- Collects the torque of three planets and passes it to the sun gear of the next stage.
- The planets, 5 mm wide, run on hardened 3 m6 pins, 8 mm long, spaced 120° apart, 9 mm from the axis. This part holds the pins by one end.
- The next sun has 21 teeth, module 0.5, 20°, shift +0.3. Its rear end is ground to 11.02 mm over the tips; its root is 9.55 mm. Its teeth are cut 0.025 mm thin for backlash.
- Axial room: 4.3 mm between the first planets' front faces and the second planets' rear faces. A loose washer 0.46 mm thick shares it.
- The surrounding ring gear is 30.5 mm across its tooth tips.
- No bearing supports it; the meshes centre it.
- Peak torque 1.7 N m, up to 68 N on each pin, 450 rpm, greased.
- Make 10,000 a year.

This is a plain disc that must grip three pins and a gear, and float. I turn it from C45, ream the pin holes and broach the centre.

It is 3.5 mm thick, which leaves 0.34 mm of the axial room as play after the washer. Each pin's planet pulls about 2.6 mm off the disc's face, and the hole's chamfer on that side puts the grip 0.3 mm deeper, so the pin bends with 68 × 2.9 / 2.65 = 74 MPa, low for hardened steel.

The pin holes are 2.98 mm, a press fit, with a chamfer on the side where the pins enter. The centre hole has the sun's own 21-tooth form, 0.02 mm tight on the flanks and 11 mm over the tips. The sun's teeth then carry the torque, and no key is needed.

At 25 mm outside, 2 mm of steel stands beyond each pin hole and 2 mm between it and the toothed hole. It clears the ring gear by 2.7 mm, so it can float.

The model, in CadQuery:

```python
"""First carrier."""

import math
import cadquery as cq

LEAD_IN = 0.3  # chamfer of the disc's rim and of the pin holes
PRESS = 0.02
MODULE, PRESSURE_ANGLE, SHIFT = 0.5, 20, 0.3  # suns are shifted out, planets and ring in
SUN1_TEETH = 9
PLANET1_TEETH = 27
SUN2_TEETH = 21
BACKLASH = 0.025  # off each wheel's tooth
ROOT_ROUND = 0.1
PLANET_ANGLES = (0, 120, 240)
ORBIT1 = MODULE * (SUN1_TEETH + PLANET1_TEETH) / 2
PIN1_D = 3
CARRIER1_D = 25
CARRIER1_T = 3.5
SPLINE_D, SPLINE_PILOT = 11, 9.55  # the second sun's teeth with their tips ground off


def polar(r, angle):
    return r * math.cos(math.radians(angle)), r * math.sin(math.radians(angle))


def flank(teeth, shift, thinned, inner, outer, steps=4):
    """(radius, half angle) along an involute flank; it is radial inside the base circle."""
    alpha = math.radians(PRESSURE_ANGLE)
    base = MODULE * teeth / 2 * math.cos(alpha)
    at_base = (math.pi / 2 + 2 * shift * math.tan(alpha) - thinned / MODULE) / teeth + math.tan(alpha) - alpha
    first, last = (math.sqrt(max((r / base) ** 2 - 1, 0)) for r in (inner, outer))
    rolls = [first + (last - first) * math.sqrt(k / steps) for k in range(steps + 1)]
    points = [(base * math.hypot(1, t), math.degrees(at_base - t + math.atan(t))) for t in rolls]
    return points if inner >= base else [(inner, math.degrees(at_base)), *points]


def toothed(teeth, shift, thinned, root, tip, rounded=ROOT_ROUND):
    """Outline of a spur gear with a tooth on +x."""
    side, step = flank(teeth, shift, thinned, root / 2 + rounded, tip / 2), 360 / teeth
    radial_foot = side[0][1] == side[1][1]
    outline = cq.Workplane("XY").moveTo(*polar(side[0][0], -side[0][1]))
    for k in range(teeth):
        left, right = ([polar(r, k * step + way * a) for r, a in side] for way in (-1, 1))
        if radial_foot:
            outline = outline.lineTo(*left[1])
        outline = (
            outline.spline(left[1 + radial_foot:], includeCurrent=True)
            .threePointArc(polar(tip / 2, k * step), right[-1])
            .spline(right[radial_foot:-1][::-1], includeCurrent=True)
        )
        if radial_foot:
            outline = outline.lineTo(*right[0])
        outline = outline.threePointArc(
            polar(root / 2, (k + 0.5) * step), polar(side[0][0], (k + 1) * step - side[0][1])
        )
    return outline.close()


def spline_bore():
    """Tight on the flanks and on the tips."""
    return toothed(SUN2_TEETH, SHIFT, BACKLASH + PRESS, SPLINE_PILOT, SPLINE_D, ROOT_ROUND)


d = CARRIER1_D
thickness = CARRIER1_T
orbit = ORBIT1
pin = PIN1_D

disc = cq.Workplane("XY").circle(d / 2).extrude(thickness).edges("%CIRCLE").chamfer(LEAD_IN)
pins = (
    cq.Workplane("XY")
    .polarArray(orbit, 0, 360, len(PLANET_ANGLES))
    .circle((pin - PRESS) / 2)
    .extrude(thickness)
)
disc = (
    disc.cut(pins)
    .faces("<Z")
    .edges(cq.selectors.RadiusNthSelector(0))
    .chamfer(LEAD_IN + PRESS / 2)
)

result = disc.cut(spline_bore().extrude(thickness))
```
